A hand-held remote for a window blind needs its front: the piece that frames three round keys, closes the case and holds the circuit board down.

Datum: middle of the back, y toward the large key, z from the back's outer face, in mm.

- Back: pill outline 112 x 36, rim at z 10, wall 1.5 thick.
- Keys: 27.2 diameter at y 38; 11.3 at y 15.4 and y 0. Each has a flange 0.9 wide below z 10 and a lug 2.4 wide toward +x, reaching 2.6 beyond the key. Keys must not fall out or turn.
- Board: z 6.1 to 7.1, resting on the back, with 4.6 holes at (±10, 23) and (±9, -20).
- 2.2 screws come through the back in line with those holes; the back's seats are at z 4.2.
- Hanging hole for a nail at y -38, meeting the back's at z 6, 4 wide.
- Total thickness 13 at most.
- 60,000 a year.

A flat ABS moulding, 1.5 mm thick, makes the case 11.5 mm thick. Its edge is rounded 0.7 mm for the hand, and a lip 1.6 mm deep centres it in the back.

The key holes are 0.3 mm larger all round than the keys, so the flanges can't pass. The large key's lug lies in a gap cut in the lip, and each small key's lug lies between two pegs, which stops them turning.

Four stepped bosses do two jobs. Their wide part ends on the board at z 7.1 and presses it onto the back. A 4.4 mm spigot goes on through the board's hole to the back's seat at z 4.2. Its 1.75 mm pilot takes the screw, so the same screws hold board and case.

The hanging hole starts in a 15.5 mm dish, then narrows to 4 mm where it meets the back. The nail comes from the wall through the back, so its head must be under 4 mm across to pass; beyond that it has room in the dish. All of it draws straight out of a two-part mould.

The part in build123d (millimetres):

```python
"""Remote front."""

from math import radians, tan
from build123d import *

PILOT = 1.75
REMOTE_L, REMOTE_W = 112, 36
REMOTE_T, REMOTE_WALL = 11.5, 1.5
REMOTE_RIM = REMOTE_T - REMOTE_WALL
STOP_Y = (REMOTE_L - REMOTE_W) / 2
STOP_D = 27.2
KEY_D = 11.3
KEY_GAP = 0.3
KEY_YS = (15.4, 0)
HANG_Y, HANG_D, DISH_D, DISH_BOW = -STOP_Y, 4, 15.5, 0.5
HANG_JOINT_Z = 6
KEY_FLANGE = 0.9
KEY_LUG_W = 2.4
KEY_LUG_L = 1.7
REMOTE_BOARD_Z = 6.1
REMOTE_BOARD_T = 1
REMOTE_BOARD_TOP = REMOTE_BOARD_Z + REMOTE_BOARD_T
REMOTE_SCREWS = [(s * x, y) for x, y in ((10, 23), (9, -20)) for s in (-1, 1)]
REMOTE_BOSS_D = 4.4
REMOTE_BOSS_Z = 4.2
CUT = Mode.SUBTRACT


def raised(sketch, z0, z1, draft=0, mode=Mode.ADD, end_r=0):
    """Extrudes a sketch in XY from z0 up or down to z1; it narrows by the draft on the way, and end_r rounds the edges at z1."""
    base = Plane((0, 0, z0), z_dir=(0, 0, z1 - z0))
    solids = [Solid.extrude(f.moved(Pos(0, 0, z0)), (0, 0, z1 - z0)) for f in sketch.faces()]
    if draft:
        solids = [s.draft([f for f in s.faces() if abs(f.normal_at().Z) < 0.5], base, draft) for s in solids]
    if end_r:
        solids = [s.fillet(end_r, level_edges(s, z1)) for s in solids]
    return add(solids, mode=mode)


def pad(xs, ys, z0, z1, draft=0, r=0, mode=Mode.ADD, end_r=0):
    """A rectangular pad or pocket between two x and two y."""
    with BuildSketch() as plan:
        with Locations((sum(xs) / 2, sum(ys) / 2)):
            size = abs(xs[1] - xs[0]), abs(ys[1] - ys[0])
            RectangleRounded(*size, r) if r else Rectangle(*size)
    return raised(plan.sketch, z0, z1, draft, mode, end_r)


def pegs(points, d, z0, z1, draft=0, mode=Mode.ADD):
    """Round bosses or holes, d across at z0."""
    end = d / 2 - abs(z1 - z0) * tan(radians(draft))
    return turned([(0, z0), (d / 2, z0), (end, z1), (0, z1)], points, mode)


def turned(profile, points=((0, 0),), mode=Mode.ADD):
    """Revolves a profile of (r, z) about an upright axis at each point."""
    with BuildSketch(Plane.XZ) as section:
        Polygon(*profile, align=None)
    solid = Solid.revolve(section.sketch.face(), 360, Axis.Z)
    return add([solid.moved(Pos(*p)) for p in points], mode=mode)


def level_edges(builder, z):
    return builder.edges().filter_by(lambda e: all(abs((e @ t).Z - z) < 0.001 for t in (0, 0.5, 1)))


def about(middle, width):
    return middle - width / 2, middle + width / 2


def pill(inset):
    with BuildSketch() as plan:
        SlotOverall(REMOTE_L - 2 * inset, REMOTE_W - 2 * inset, rotation=90)
    return plan.sketch


hole, dish_z = HANG_D / 2, REMOTE_T - 3
with BuildPart() as front:
    raised(pill(0), REMOTE_RIM, REMOTE_T)
    fillet(front.faces().sort_by(Axis.Z)[-1].edges(), 0.7)
    # Lip and bosses
    raised(pill(REMOTE_WALL + 0.12), REMOTE_RIM, REMOTE_RIM - 1.6, 2)
    raised(pill(REMOTE_WALL + 1.2), REMOTE_RIM, REMOTE_RIM - 1.6, mode=CUT)
    pegs(REMOTE_SCREWS, 5.6, REMOTE_RIM, REMOTE_BOARD_TOP, 1)
    pegs(REMOTE_SCREWS, REMOTE_BOSS_D, REMOTE_BOARD_TOP, REMOTE_BOSS_Z, 1)
    pegs(REMOTE_SCREWS, PILOT, REMOTE_BOSS_Z, REMOTE_RIM, 0.5, CUT)
    # The keys' lugs lie in a gap of the lip and between pegs
    pad((STOP_D / 2, REMOTE_W / 2), about(STOP_Y, KEY_LUG_W + 0.4), REMOTE_RIM, REMOTE_RIM - 1.6, mode=CUT)
    pegs([(KEY_D / 2 + KEY_FLANGE + KEY_LUG_L - 0.5, y + s * (KEY_LUG_W / 2 + 0.8)) for y in KEY_YS for s in (-1, 1)], 1.2, REMOTE_RIM, REMOTE_RIM - 1.6, 2)
    # Dished hanging hole
    turned([(0, REMOTE_RIM), (DISH_D / 2 + 0.4, REMOTE_RIM), (hole + 1.4, dish_z - 1), (hole + 1.3, HANG_JOINT_Z), (0, HANG_JOINT_Z)], [(0, HANG_Y)])
    with BuildSketch(Plane.XZ.offset(-HANG_Y)):
        with BuildLine():
            Polyline((hole + 0.05, dish_z), (hole, HANG_JOINT_Z), (0, HANG_JOINT_Z), (0, REMOTE_T), (DISH_D / 2, REMOTE_T))
            SagittaArc((hole + 0.05, dish_z), (DISH_D / 2, REMOTE_T), DISH_BOW)
        make_face()
    revolve(axis=Axis((0, HANG_Y, 0), (0, 0, 1)), mode=CUT)
    pegs([(0, STOP_Y)], STOP_D + 2 * KEY_GAP, REMOTE_RIM, REMOTE_T, mode=CUT)
    pegs([(0, y) for y in KEY_YS], KEY_D + 2 * KEY_GAP, REMOTE_RIM, REMOTE_T, mode=CUT)

result = front.part
```
